A proximity switch must report that a lift is nearing its upper end, and this small holder carries it. It is welded on top of a 20 mm steel floor, close to the floor's straight edge. The switch has an M12 x 1 thread 60 mm long and a sensing range of 4 mm. Its axis lies level, 15 mm above the floor and square to the edge. A steel flag rises past it, with its face 10 mm outside the edge. Only the switch and the pull of its thin cable load the holder, but the gap must not drift under vibration. One goes in each machine, 30 a year.

A holder that is threaded itself needs only one lock nut, and the switch can be screwed in or out to set its gap. I laser-cut a 30 x 30 mm square from 10 mm S235 and tap M12 x 1 through its middle.

Standing on its edge, the square puts the thread 15 mm above the floor without any measuring. The lock nut, 18 mm across flats, still clears the floor by more than 4 mm. Ten millimetres give ten turns of the fine thread, which hold the switch straight, and a broad edge to weld.

With 60 mm of thread, the switch can reach past the floor's edge to stand 2 mm from the flag, half of its range.

The part in FreeCAD (millimetres):

```python
"""Switch tab, drawn lying flat: the thread's axis is z, and the edge at y = -15 stands on the floor."""

import FreeCAD as App
import Part
from FreeCAD import Vector

SWITCH_D = 12
LIFT_LOW, LIFT_HIGH, LIFT_OVERRUN = -630, 70, 10
LIFT_RANGE = (LIFT_LOW - LIFT_OVERRUN, LIFT_HIGH + LIFT_OVERRUN)
LIFT_WARNING = 55  # from each switch to its buffer; a stop from full speed takes 36
LIFT_BUFFER = (50, 30, 10, 18)
LIFT_PLATE_Z = 1525
LIFT_PLATE_T = 20
LIFT_PLATE_TOP = LIFT_PLATE_Z + LIFT_PLATE_T
CAGE_Z = LIFT_PLATE_TOP + LIFT_RANGE[1] + LIFT_BUFFER[1]
CAGE_T = 20
CAGE_TOP = CAGE_Z + CAGE_T
SKIRT_H = 120
TOP_SWITCH_Z = LIFT_PLATE_TOP + SKIRT_H + LIFT_RANGE[1] - LIFT_WARNING  # it sees the flag, which is SKIRT_H high, from there up
SWITCH_TAB = (30, 2 * (TOP_SWITCH_Z - CAGE_TOP), 10)


def plate(length, width, t, points=(), d=0):
    """Rectangular plate on z = 0 with one pattern of holes."""
    piece = Part.makeBox(length, width, t, Vector(-length / 2, -width / 2, 0))
    for x, y in points:
        piece = piece.cut(Part.makeCylinder(d / 2, t + 2, Vector(x, y, -1)))
    return piece


result = plate(*SWITCH_TAB, [(0, 0)], SWITCH_D)
Part.show(result)
```
